- Hangs a robot's neck servo from the back plate of its torso.
- Datum: servo output axis at the servo's top face; y back, z up.
- Servo: 24 mm wide, from y = -25 to 13. M2.5 threads in the top face at x = ±9, y = 9 and -20.
- On the output turn a 9 mm hub and, above it, a 19 mm disc whose underside is 2.0 mm above the servo.
- Back plate: front face at y = 27.5. Two M2.5 screws come through it at x = ±8, z = -9.
- A stay on the battery tray also holds the servo, by one M2.5 screw in its side at x = -12, y = -15, z = -24.
- The servo's lead leaves its rear end and bends at a 7 mm radius.
- Load: the servo's stall torque, 1.4 N m about the vertical axis, and knocks on the head.
- Indoors. Quantity: 500 a year.

The disc turns 2.0 mm above the servo, so whatever lies on that face has to be thin. Sheet of 1.5 mm leaves 0.5 mm of air, and a 10 mm hole clears the hub by 0.5 mm all round.

An L-shaped bracket with one bend connects top face and back plate. It covers the servo's length, takes all four threads, and runs on to y = 27.5. That leaves 13 mm behind the servo for the lead to turn.

The flange hangs 15 mm down and holds two clinch nuts on its inner side, where the screws pull them against the sheet. At stall, 1.4 N m over their 16 mm spacing is 88 N each. The nuts need 5 mm to an edge, which sets the width at 26 mm. The material is 5052-H32, which bends at a radius of one thickness without cracking.

The shelf can't take knocks on the head alone. The head reaches 60 mm above the servo, where a push of 30 N to the front or back makes 1.8 N m. In a section of 26 x 1.5 mm that is 185 MPa, and the sheet yields at about 193 MPa. The stay in the servo's side has to share the tilting load, so its screw must not be left out.

The part in OpenSCAD (millimetres):

```openscad
// Neck shelf. On the face of the neck servo.

$fn = 96;

SHEET = 1.5;
CLEAR = 2.9;
CLINCH_HOLE = 4.2;
HUB_HOLE = 10;  // round the hub on the servo's output
SERVO_FACE = 16;
SERVO_LONG = 25;
FACE_ACROSS = 9;  // M2.5 in the faces
FACE_SHORT = 9;
FACE_LONG = 20;
BACK_IN = 28.5;
NECK_Y = 1;
NECK_Z = 80;
SHELF_W = 26;
SHELF_DROP = 15;
SHELF_SCREWS = [[-8, 87], [8, 87]];
FAR = 150;
eps = 1;

FACE_HOLES = [
    [-FACE_ACROSS, FACE_SHORT], [FACE_ACROSS, -FACE_LONG],
    [FACE_ACROSS, FACE_SHORT], [-FACE_ACROSS, -FACE_LONG]
];

back = BACK_IN - NECK_Y;

// All that lies below and in front of a bend with its corner at (y, z).
module inside_bend(y, z, r, front, bottom) {
    hull() {
        translate([y - r, z - r]) circle(r);
        polygon([[front, z], [front, bottom], [y, bottom]]);
    }
}

// The section of the bent strip, in (y, z).
module strip() {
    difference() {
        inside_bend(back, SHEET, 2 * SHEET, -SERVO_LONG - eps, -SHELF_DROP);
        inside_bend(back - SHEET, 0, SHEET, -SERVO_LONG - 2 * eps, -SHELF_DROP - eps);
    }
}

// The outline from above, with its front corners rounded.
module plan(r = 3) {
    hull() {
        for (side = [-1, 1])
            translate([side * (SHELF_W / 2 - r), -SERVO_LONG + r]) circle(r);
        translate([-SHELF_W / 2, 0]) square([SHELF_W, back + 1]);
    }
}

module holes(points, d) {
    linear_extrude(2 * FAR, center = true)
        for (p = points)
            translate(p) circle(d = d);
}

difference() {
    intersection() {
        rotate([90, 0, 90])
            linear_extrude(SHELF_W + 2 * eps, center = true) strip();
        linear_extrude(2 * FAR, center = true) plan();
    }
    holes([[0, 0]], HUB_HOLE);
    holes(FACE_HOLES, CLEAR);
    rotate([90, 0, 0])
        holes([for (s = SHELF_SCREWS) [s[0], s[1] - NECK_Z - SERVO_FACE]], CLINCH_HOLE);
}
```
